Installers open the heater's terminal box to connect the mains, and close it again on a soft gasket. The part wanted is the box's removable front.

Datum: the middle of the rim's front face; x across, y up.

- Rim: 119 x 137 mm, 5 mm thick
- Screws: M5 threads in the rim at x = ±53, y = ±62; screws have a 3.5 mm waist below the head and must stay with this part when it is taken off
- Stops: an 8 mm sleeve round each screw, standing 4 mm off the rim
- Gasket: silicone sponge 6 mm thick, 104 x 128 mm outside, 86 x 110 mm inside; it is glued to this part
- Push: 200 N in the middle
- Room: 23 mm in front of the rim, screw heads included
- Sealing: IP66, salt air
- Earth path: 0.1 ohm at most
- Volume: 1,000 a year

The push governs the sheet. As a beam over the longer way between screws, 124 mm, it gives 200 x 124/4 = 6,200 N·mm. A 124 mm wide strip of 1.5 mm sheet has 46.5 mm³, so it sees 133 MPa of the 205 MPa at which 316 yields, without counting the skirts. A small contact would raise that locally, so the push needs a test.

I use 316 stainless against the salt. The blank is cut by laser, folded on four sides and welded at the corners. Outside it measures 124 x 142 mm, which leaves 1 mm all round the rim. The 12 mm skirts stiffen the flat face. They also reach 1.5 mm past the back of the rim, so a water jet cannot strike the gasket directly.

The flat face lands on the four stops, which squeeze the gasket from 6 to 4 mm however hard the screws are turned.

The four holes are tapped M5. A screw's thread is wound through once; after that its waist turns freely and the thread cannot drop back out.

CAD program (build123d, mm):

```python
"""Lid. Its outside face is at z = 0, which is 5.5 mm in front of the rim's front face."""

from build123d import *

M5 = 5
LID_W, LID_H, LID_D, LID_T, LID_GAP = 124, 142, 12, 1.5, 0.2
LID_CORNER = 2 * LID_T + LID_GAP  # the corners are lapped and TIG welded; the bead that fills this relief is left out
LID_SCREWS = [(x, z) for x in (-53, 53) for z in (-62, 62)]


def folded(plane, points, t):
    """The section of a folded sheet, from the corners of its middle line."""
    with BuildSketch(plane) as section:
        with BuildLine():
            FilletPolyline(*points, radius=1.5 * t)
        trace(line_width=t)
    return section.sketch


def rounds(plane, spots, d):
    """A pattern of round holes."""
    with BuildSketch(plane) as pattern:
        with Locations(*spots):
            Circle(d / 2)
    return pattern.sketch


x, y, z = (LID_W - LID_T) / 2, (LID_H - LID_T) / 2, -LID_T / 2
with BuildPart() as lid:
    extrude(folded(Plane.XZ, [(-x, -LID_D), (-x, z), (x, z), (x, -LID_D)], LID_T), amount=LID_H / 2 - LID_CORNER, both=True)
    extrude(folded(Plane.YZ, [(-y, -LID_D), (-y, z), (y, z), (y, -LID_D)], LID_T), amount=LID_W / 2 - LID_CORNER, both=True)
    with Locations((0, 0, -(LID_D + LID_CORNER) / 2)):  # the skirts run on into the corners
        with GridLocations(2 * x, 0, 2, 1):
            Box(LID_T, LID_H, LID_D - LID_CORNER)
        with GridLocations(0, 2 * y, 1, 2):
            Box(LID_W - 2 * (LID_T + LID_GAP), LID_T, LID_D - LID_CORNER)
    extrude(rounds(Plane.XY, LID_SCREWS, M5), amount=-LID_T, mode=Mode.SUBTRACT)

result = lid.part
```
